- Takes a track drive's torque from the dry gearbox out to a pinion in pool water.
- Positions from the lower bearing's lower face.
- Bearings of 6 bore: 0 to 5 and 18.5 to 23.5.
- Gear: 10.5 to 18.4, driven by a 2 × 10 pin at 11.55. In a jam its teeth push sideways with 123 N.
- Lip seal: 27.5 to 32.5.
- Pinion: on the shaft from 35.5 to 45.7, driven by a 3 × 14 pin at 37.05. A washer and an M3 × 5 screw on the axis hold it on.
- Jam torque 1.56 N m. The teeth then push sideways with 128 N at 42.8.
- 132 rpm; chlorinated water beyond the seal.
- 10,000 a year.

The pinion overhangs, so bending governs. At the upper bearing's middle it is 128 × 21.8 = 2,790 N mm, or 131 MPa in a 6 mm round. The gear's pin hole is weaker: about 1,790 N mm on the 10.5 mm³ left beside it is 170 MPa, and torsion brings that to about 190. Annealed 316 yields near 205, only 8% more. Yielding doesn't wait for a cut-off, so the motor's current limit must hold a steady jam to 1.56 N m. In a sudden jam the spinning rotor's blow comes on top, and no current limit holds that back. So the bar is cold-drawn 316 that yields at 350 MPa or more, 1.8 times the stress of a steady jam, and the shaft must be tested in steady and sudden jams.

Stainless 316 is needed anyway beyond the seal. The shaft is a plain 6 mm cylinder, 45.5 mm long, turned, and ground for bearings and seal. It ends 0.2 mm inside the pinion, so the washer clamps the pinion and not the shaft.

Two cross holes, 2 and 3 mm, take the pins. The M3 thread in the end is 4.8 mm deep, and its drill stops just short of the pin hole below. Both ends are chamfered by 0.4 mm for assembly. The lip seal goes on over the pinion's end and the 3 mm hole, whose edges could cut its lip if they were left sharp: they are rounded by 0.2 mm, and the seal is slid on over a thin sleeve, which is then drawn off.

The part in CadQuery (millimetres):

```python
"""Output shaft, of cold-drawn 316 that yields at 350 MPa or more."""

import cadquery as cq

SHAFT_D = 6
CROSS_PIN = (2, 10)
PINION_PIN = (3, 14)
PINION_HUB = 27
OUTPUT_LOW = -8.5
OUTPUT_END = 37
OUTPUT_GEAR_Z = 2


def cross_hole(z, d):
    return cq.Workplane("ZY").center(z, 0).circle(d / 2).extrude(SHAFT_D, both=True)


OUTPUT_PINS = [(z + pin[0] / 2 + 0.05 - OUTPUT_LOW, pin[0]) for z, pin in ((OUTPUT_GEAR_Z, CROSS_PIN), (PINION_HUB, PINION_PIN))]
OUTPUT_TAP = 4.8
OUTPUT_DRILL = 6.8
PIN_EDGE = 0.2  # rounds the pinion's pin hole, over which the lip seal slides

r, tip = SHAFT_D / 2, OUTPUT_END - OUTPUT_LOW
# Drawn on YZ, so that the solid's seam clears the pin holes
shaft = (
    cq.Workplane("YZ")
    .polyline([(0, 0), (r - 0.4, 0), (r, 0.4), (r, tip - 0.4), (r - 0.4, tip), (1.5, tip), (1.5, tip - OUTPUT_TAP),
               (1.25, tip - OUTPUT_TAP), (1.25, tip - OUTPUT_DRILL + 0.75), (0, tip - OUTPUT_DRILL)])  # M3
    .close()
    .revolve(360, (0, 0, 0), (0, 1, 0))
)
for hole in OUTPUT_PINS:
    shaft = shaft.cut(cross_hole(*hole))
shaft = shaft.edges().filter(lambda e: e.geomType() == "BSPLINE" and e.Center().z > tip / 2).fillet(PIN_EDGE)

result = shaft
```
